We need the stand that holds one suspension arm of a 75 kg warehouse robot. Datum: top face of the 4 mm steel base plate, plumb below the pivot; x across, y rearward, z up.

- Pivot: along x at z = 26, a 12 mm pin with a 60 mm shoulder between head and washer.
- Arm: 51.2 mm wide over its bush flanges. Its top is at z = 76, and it swings 4.6° each way.
- Base plate: two slots 24.3 x 4.3 mm, long side along y, centred at x = ±28, y = 0.
- Upper plate: underside at z = 150, with 6.6 mm holes at x = ±10.5, y = 47. M6 screws come from above; nothing can be reached from below.
- A 37 mm coil spring stands at y = 92 and another at y = −70.

Allow for a steady 255 N on the pivot, and three times that at floor joints. A second stand holds the other arm on the same pivot line, so we need 400 a year.

The stand has to tie both plates together and hold a pin across an arm that moves between its legs. A fork bent from one 4 mm sheet of S235 does that with three bends, and it can be welded to the steel base plate.

The legs' outer faces are 60 mm apart, to suit the pin's shoulder. That leaves 52 mm inside, 0.8 mm more than the arm. At 765 N the pin presses on the legs with 765 / (2 x 12 x 4) = 8 MPa.

Tabs 3.5 mm deep locate the legs in the slots for welding. The web that joins them starts at z = 86, 10 mm over the arm; the swing takes about 2 mm of that at the web (28 x sin 4.6°). The top flange runs back to y = 58, short of the spring's edge at 73.5, and holds two M6 clinch nuts, as no spanner gets under it.

The pivots of both stands are reamed in one line after welding, and then masked while the base is powder coated.

CAD program (CadQuery, mm):

```python
"""Rocker stand. A fork between base plate and upper plate: two legs, a web over the rocker, and a flange at the top."""

import cadquery as cq

SIDES = (1, -1)  # left, right
CLINCH_HOLE = {4: 5.4, 6: 8.7}
PLATE_T = 4
PLATE_Z = 30
POST_L = 150
PLATE_TOP = PLATE_Z + PLATE_T
TAB = (12, 3.5)
ROCKER_Z = 60
ROCKER_PIN = 12
STAND_W, STAND_T, STAND_FRONT, STAND_BACK, STAND_WEB_Z, STAND_TAB = 60, 4, 17, 28, 86, 24  # about the pivot's plumb line
STAND_FLANGE, STAND_NUTS = (42, 58), [(s * 10.5, 47) for s in SIDES]


t, x, top = STAND_T, (STAND_W - STAND_T) / 2, POST_L - 3 * STAND_T
outer, inner = STAND_W / 2, STAND_W / 2 - t

# Sheet bends have an inside radius of one thickness
web = (
    cq.Workplane("XY", origin=(0, 0, STAND_WEB_Z))
    .moveTo(-outer, -STAND_FRONT)
    .lineTo(-outer, STAND_BACK - 2 * t)
    .tangentArcPoint((2 * t, 2 * t))
    .lineTo(outer - 2 * t, STAND_BACK)
    .tangentArcPoint((2 * t, -2 * t))
    .lineTo(outer, -STAND_FRONT)
    .lineTo(inner, -STAND_FRONT)
    .lineTo(inner, STAND_BACK - 2 * t)
    .tangentArcPoint((-t, t))
    .lineTo(t - inner, STAND_BACK - t)
    .tangentArcPoint((-t, -t))
    .lineTo(-inner, -STAND_FRONT)
    .close()
    .extrude(top - STAND_WEB_Z)
)

flange = (
    cq.Workplane("YZ")
    .moveTo(STAND_BACK - t, top)
    .lineTo(STAND_BACK - t, POST_L - 2 * t)
    .tangentArcPoint((2 * t, 2 * t))
    .lineTo(STAND_FLANGE[1], POST_L)
    .lineTo(STAND_FLANGE[1], POST_L - t)
    .lineTo(STAND_BACK + t, POST_L - t)
    .tangentArcPoint((-t, -t))
    .lineTo(STAND_BACK, top)
    .close()
    .extrude(STAND_FLANGE[0] / 2, both=True)
)

legs = (
    cq.Workplane("XY", origin=(0, -STAND_FRONT, 0))
    .rarray(2 * x, 1, 2, 1)
    .box(t, STAND_FRONT + STAND_BACK - 2 * t - 1, STAND_WEB_Z, centered=(True, False, False))
)
tabs = (
    cq.Workplane("XY", origin=(0, 0, -TAB[1]))
    .rarray(2 * x, 1, 2, 1)
    .box(t, STAND_TAB, TAB[1], centered=(True, True, False))
)
pin = (
    cq.Workplane("YZ")
    .center(0, ROCKER_Z - PLATE_TOP)
    .circle(ROCKER_PIN / 2)
    .extrude(STAND_W, both=True)
)

stand = web.union(flange).union(legs).union(tabs).cut(pin)
stand = (
    stand.copyWorkplane(cq.Workplane("XY", origin=(0, 0, POST_L)))
    .pushPoints(STAND_NUTS)
    .hole(CLINCH_HOLE[6])
)

result = stand
```
